On the arm of a waterjet head a servo motor, 40 mm square and reaching 96 mm above the arm's face, needs closing in against hosing and garnet together with its plugs and the open pockets round it, which span 74 mm across the arm. Taking as datum a point on that face 1 mm from the motor's line, there are four M4 threads at ±52 along the arm and ±38 across, and on the end towards the tilt axis a 30 x 18 mm stay must be fixed, its back 52.5 mm from the datum and its two M3 screws 91 mm up and 9 mm apart, bringing 2 N m of reversing torque from a water swivel. A fixed case passes over the other end, where height plus distance from the datum must stay under 158 mm; 200 a year.

The swivel's torque makes this more than a dust cover, so I mill it from solid 6061-T6 instead of folding sheet. The hood is 107 x 85 mm and 101 high, with 4 mm walls and a 3.5 mm top. Inside it is 77 mm wide, enough to span the pockets. At the far end, 101 plus 53.5 is 154.5 mm, or 155 with a squeezed gasket, so it passes under the case.

A foot 114 x 86 x 14 mm gives the gasket a flat face and takes the four screws at the hood's rounded corners. They sit 64 mm from the centre, so 2 N m puts only 2,000 / (4 x 64) = 8 N on each.

The stay lies in a seat 1 mm deep that keeps it square. Over the top 18 mm the end wall is thickened inwards to 11 mm. The M3 threads there, 6 mm deep, stay blind and the cover stays sealed.

CAD program (CadQuery, mm):

```python
"""A cover."""

import cadquery as cq

PITCH = {3: 0.5, 4: 0.7, 5: 0.8, 6: 1, 8: 1.25}  # ISO metric coarse
CLEAR = {3: 3.4, 4: 4.5, 5: 5.5, 6: 6.6}  # ISO 273 medium
GASKET_GAP = 0.4
U_ARM, SLOPE_T = 167, 51
U_ARM_TOP = U_ARM + SLOPE_T
HOOD_V, A_FOOT_L, A_FOOT_W, A_FOOT_H, A_FOOT_R = 76, 114, 86, 14, 2
A_HOOD_L, A_HOOD_W, A_HOOD_R, A_HOOD_H, A_HOOD_WALL, A_HOOD_TOP = 107, 85, 22, 101, 4, 3.5
A_HOOD_SCREWS = [(x, y) for x in (-52, 52) for y in (-38, 38)]
COUPLING_L = 28
U_COUPLING = 236
SWIVEL_OUT = 15
SIDE_SWIVEL_H = 55
U_SWIVEL = U_COUPLING + COUPLING_L + SWIVEL_OUT
STAY_L, STAY_W, STAY_R, STAY_SEAT, STAY_PLAY = 30, 18, 3.5, 1, 0.15  # the angle swivel's stay, and its seat in the A cover's end wall
STAY_SCREW_U = 10
STAY_SCREW_Y = 4.5
STAY_THREAD = 6
STAY_WALL, STAY_WALL_H = 11, 18  # under its top the cover's end wall is thick enough for blind threads
STAY_V, U_STAY = HOOD_V - A_HOOD_L / 2 + STAY_SEAT, U_SWIVEL + SIDE_SWIVEL_H - STAY_L / 2


def tapped(body, plane, points, m, depth):
    """A blind thread, drilled two pitches deeper."""
    body = body.copyWorkplane(cq.Workplane(plane)).pushPoints(points).circle(m / 2).cutBlind(-depth)
    drill = m - PITCH[m]
    return body.copyWorkplane(cq.Workplane(plane)).pushPoints(points).circle(drill / 2).cutBlind(-(depth + 2 * PITCH[m]))


def slab(x0, x1, width, radius):
    return (
        cq.Sketch()
        .push([((x0 + x1) / 2, 0)])
        .rect(x1 - x0, width)
        .reset()
        .vertices()
        .fillet(radius)
    )


def a_foot():
    return slab(-A_FOOT_L / 2, A_FOOT_L / 2, A_FOOT_W, A_FOOT_R)


def a_hood_room(end_wall=A_HOOD_WALL):
    return slab(end_wall - A_HOOD_L / 2, A_HOOD_L / 2 - A_HOOD_WALL, A_HOOD_W - 2 * A_HOOD_WALL, A_HOOD_R - A_HOOD_WALL)


STAY_IN_COVER = cq.Plane(
    origin=(STAY_V - HOOD_V, 0, U_STAY - U_ARM_TOP - GASKET_GAP),
    xDir=(0, 0, 1),
    normal=(-1, 0, 0),
)  # x up the A axis, z from the cover to the swivel
STAY_HOLES = [(-STAY_SCREW_U, y) for y in (-STAY_SCREW_Y, STAY_SCREW_Y)]


def stay_outline(play=0):
    return slab(-STAY_L / 2 - play, STAY_L / 2 + play, STAY_W + 2 * play, STAY_R + play)


hood = cq.Workplane("XY").placeSketch(slab(-A_HOOD_L / 2, A_HOOD_L / 2, A_HOOD_W, A_HOOD_R)).extrude(A_HOOD_H)
room = cq.Workplane("XY").placeSketch(a_hood_room()).extrude(A_HOOD_H - STAY_WALL_H)
upper_room = cq.Workplane("XY").placeSketch(a_hood_room(STAY_WALL)).extrude(A_HOOD_H - A_HOOD_TOP)
screws = cq.Workplane("XY").pushPoints(A_HOOD_SCREWS).circle(CLEAR[4] / 2).extrude(A_FOOT_H)
stay_seat = cq.Workplane(STAY_IN_COVER).placeSketch(stay_outline(STAY_PLAY)).extrude(STAY_SEAT)

cover = (
    cq.Workplane("XY")
    .placeSketch(a_foot())
    .extrude(A_FOOT_H)
    .union(hood)
    .cut(room)
    .cut(upper_room)
    .cut(screws)
    .cut(stay_seat)
)
cover = tapped(cover, STAY_IN_COVER, STAY_HOLES, 3, STAY_THREAD)

result = cover
```
